The middle housing of a 400 W servo motor holds the stator between a front flange and a rear bracket. Lengths run from the front joint face; angles run from +X, with the cable side at 90°.
- Rear joint face at 71; spigots 56 (front) and 55 (rear), 2 deep
- Stator core 56.06 to 56.14 across, rear face at 55; ear 1.9 wide, to radius 28.95, at 20°
- M3 tie screws, radius 30, at 60, 120, 240, 300°
- 2 mm pins, 2.5 proud, radius 30, 291°, both ends
- Rubber lead outlet at 64, 90°: neck 15.2 across, 3.6 lengthwise; flat seat 20 x 10, 30 from the axis
- Earth terminal under an M3 x 6 screw: radius 30, 150°, seat at 63.5; its barrel reaches 9 along +X into the bore
- M5 cap heads, 8.5 across, radius 35, on the diagonals
- 21 N m bending, 3.8 N m torque, 95 °C
- 50,000 a year

The section is the same over the whole length, so I extrude it in 6063-T6, saw it, and machine the seats, window and holes. A casting would need draft on the bore and on four long screw channels.

Two of the four flat lobes on a 60 mm round carry the tie screws, and the hollows between the lobes clear the M5 heads by about 0.75 mm. The thinnest plain wall, on the diagonals and at the middle of each flat, is 2 mm. The tie channels are 3.4 mm wide and open into the bore, so the extrusion die needs no thin separate cores for them.

The raw bore is 54 mm. It is bored to 56 mm for the core and 55 mm behind it, which leaves a 0.5 mm shoulder at 55 that fixes the core's rear face. The core is 0.05 to 0.15 mm oversize and goes into the warmed body. A 2.2 mm groove takes its ear.

The lead window is 15 x 3.4 mm, so the rubber neck is squeezed by 0.2 mm. The earth pocket opens into the bore to let the barrel through.

The model, in CadQuery:

```python
"""Body.

z = 0 is the front joint face. Names that end in _Z are measured from the motor's mounting face, 9 mm in front of it.
"""

from math import cos, radians, sin, sqrt, tan
import cadquery as cq

SIDE = 60
FLAT = 37  # width of each lobe's flat
FLANK = 12  # lean of the lobes' flanks
LOBE_EDGE_R = 0.8
ROOT_R = 0.5
M3, M3_CORE, M3_CLEAR = 3, 2.5, 3.4
M3_THREAD_L, M3_DRILL_L = 5.5, 6.5  # blind holes
DRILL_POINT = 118
BOLT_R = 30
TIE_ANGLES = (60, 120, 240, 300)
DOWEL_ANGLE = 291
DOWEL_HOLE_D = 2.1
DOWEL_HOLE_L = 4
BODY_Z, BRACKET_Z = 9, 80
BODY_L = BRACKET_Z - BODY_Z
BODY_BORE, BODY_REAR_BORE = 56, 55
PORT_MOUTH = 2.2  # the tie screws' channels open into the bore
OUTLET_Z = 73
WINDOW_L, WINDOW_W = 15, 3.4
EARTH_Z, EARTH_ANGLE, EARTH_POCKET_W, EARTH_POCKET_L = 72.5, 150, 6, 14  # the earth lug's seat in a corner of the rear end
CORE_END_Z = 64
EAR_W, EAR_H, EAR_PLAY, EAR_ANGLE = 1.9, 0.9, 0.3, 20  # it clocks the core in a groove of the body
EDGE = 0.3


def polar(radius, angle):
    return radius * cos(radians(angle)), radius * sin(radians(angle))


DOWEL = polar(BOLT_R, DOWEL_ANGLE)
EARTH = polar(BOLT_R, EARTH_ANGLE)
EARTH_POCKET = (EARTH[0] + (EARTH_POCKET_L - EARTH_POCKET_W) / 2, EARTH[1])  # it opens into the bore


def lobed(length):
    """The housing's section: a round with four flat lobes, whose corners leave room for the mounting screws."""
    lean = tan(radians(FLANK))
    out = SIDE / 2
    a, b, c = 1 + lean**2, FLAT / 2 * lean - out, out**2 + (FLAT / 2) ** 2 - (SIDE / 2) ** 2
    run = (-b - sqrt(b * b - a * c)) / a
    side_root = (out - run, FLAT / 2 + run * lean)
    quarter = [(out, FLAT / 2), side_root, polar(SIDE / 2, 45), side_root[::-1], (FLAT / 2, out)]

    section = cq.Workplane("XY").moveTo(out, -FLAT / 2)
    for ux, uy in ((1, 0), (0, 1), (-1, 0), (0, -1)):
        start, root, middle, next_root, end = [(ux * x - uy * y, uy * x + ux * y) for x, y in quarter]
        section = section.lineTo(*start).lineTo(*root).threePointArc(middle, next_root).lineTo(*end)
    return (
        section.close()
        .extrude(length)
        .edges("|Z")
        .filter(lambda e: min(abs(abs(e.Center().x) - FLAT / 2), abs(abs(e.Center().y) - FLAT / 2)) < 1e-6)
        .fillet(LOBE_EDGE_R)
    )


def revolved(points):
    """A closed outline of (radius, z) points, revolved about Z."""
    return cq.Workplane("XZ").polyline(points).close().revolve(360, (0, 0, 0), (0, 1, 0))


def drilled(d, depth):
    """A hole that runs down from z = 0 and ends in its drill's point."""
    point = d / 2 / tan(radians(DRILL_POINT / 2))
    return revolved([(0, 0), (d / 2, 0), (d / 2, -depth), (0, -depth - point)])


# the extrusion, with the tie screws' channels and the stator's groove
body = lobed(BODY_L)
channel = (
    cq.Workplane("XY")
    .moveTo(BOLT_R, 0)
    .circle(M3_CLEAR / 2)
    .extrude(BODY_L)
    .union(cq.Workplane("XY").center(BOLT_R * 3 / 4, 0).rect(BOLT_R / 2, PORT_MOUTH).extrude(BODY_L))
)
for angle in TIE_ANGLES:
    body = body.cut(channel.rotate((0, 0, 0), (0, 0, 1), angle))
groove = (
    cq.Workplane("XY")
    .center(BODY_BORE / 2 - EAR_H, 0)
    .rect(4 * EAR_H + 2 * EAR_PLAY, EAR_W + EAR_PLAY)
    .extrude(BODY_L)
    .edges("|Z")
    .fillet(ROOT_R)
)
body = body.cut(groove.rotate((0, 0, 0), (0, 0, 1), EAR_ANGLE))

shoulder = CORE_END_Z - BODY_Z
front, rear = BODY_BORE / 2, BODY_REAR_BORE / 2
bore = [(0, 0), (front + EDGE, 0), (front, EDGE), (front, shoulder), (rear, shoulder), (rear, BODY_L - EDGE), (rear + EDGE, BODY_L), (0, BODY_L)]
body = body.cut(revolved(bore))

window = cq.Workplane("XZ", origin=(0, SIDE / 2, OUTLET_Z - BODY_Z)).slot2D(WINDOW_L, WINDOW_W).extrude(SIDE / 4)
body = body.cut(window)

earth_pocket = (
    cq.Workplane("XY", origin=(*EARTH_POCKET, EARTH_Z - BODY_Z))
    .slot2D(EARTH_POCKET_L, EARTH_POCKET_W)
    .extrude(BRACKET_Z - EARTH_Z)
)
earth_thread = cq.Workplane("XY", origin=(*EARTH, EARTH_Z - BODY_Z)).circle(M3 / 2).extrude(-M3_THREAD_L)
earth_drill = drilled(M3_CORE, M3_DRILL_L).translate((*EARTH, EARTH_Z - BODY_Z))
body = body.cut(earth_pocket).cut(earth_thread).cut(earth_drill)

dowel_hole = drilled(DOWEL_HOLE_D, DOWEL_HOLE_L)
body = body.cut(dowel_hole.rotate((0, 0, 0), (1, 0, 0), 180).translate((*DOWEL, 0)))
body = body.cut(dowel_hole.translate((*DOWEL, BODY_L)))

result = body
```
